Water has to fall evenly ahead of a 366 mm long scrubbing roller, and this bar spreads it. It lies in a channel of the roller's hood: a 12.2 mm bore, 370 mm long, open below by a slot 8 mm wide, and closed at both ends by plates. Measured from the channel's middle, the feed comes in from above through a 9 mm hole 24 mm to one side. The pump gives 0.5 l/min in pulses, at up to 1 bar, with detergent in the water. The bar goes in endways, before the feed is joined to it. The yearly number is 1,000.

The channel already holds the bar straight, so a length of rigid PVC tube is enough: 12 mm outside and 6 mm inside. Stock 12 mm pipe has a wall of only 1 to 1.5 mm, so this tube is extruded to order, some 370 m a year. It slides in with 0.2 mm to spare, and detergent does not harm it.

Eight 1.5 mm jets face down through the slot, 44 mm apart, so the outer two stand 308 mm apart ahead of a 366 mm roller. For an even spread the bore must be larger than the jets together. The jets add up to 14 mm² and the bore has 28 mm², so the far jets are not starved.

I saw the tube to 364 mm. That leaves 3 mm at each end for the flange of a bonded end plug. A 5 mm hole on top, 24 mm off the middle, takes a bonded inlet, and the 3 mm wall gives the joint some depth. Sawing and drilling make the part from that tube; the tube's die and one drilling jig are the only tooling to pay for.

The part in CadQuery (millimetres):

```python
"""Drip bar."""

import cadquery as cq

DECK_X = 185
DRIP_D = 12
DRIP_INLET_X = 24

DRIP_L, DRIP_WALL, JET_D = 2 * DECK_X - 6, 3, 1.5

bar = (
    cq.Workplane("YZ", origin=(-DRIP_L / 2, 0, 0))
    .circle(DRIP_D / 2)
    .circle(DRIP_D / 2 - DRIP_WALL)
    .extrude(DRIP_L)
)

# Jets run from the bore out through the underside, the port out through the top
jets = cq.Workplane("XY").rarray(44, 1, 8, 1).circle(JET_D / 2).extrude(-DRIP_D)
port = cq.Workplane("XY").center(DRIP_INLET_X, 0).circle(5 / 2).extrude(DRIP_D)

result = bar.cut(jets).cut(port)
```
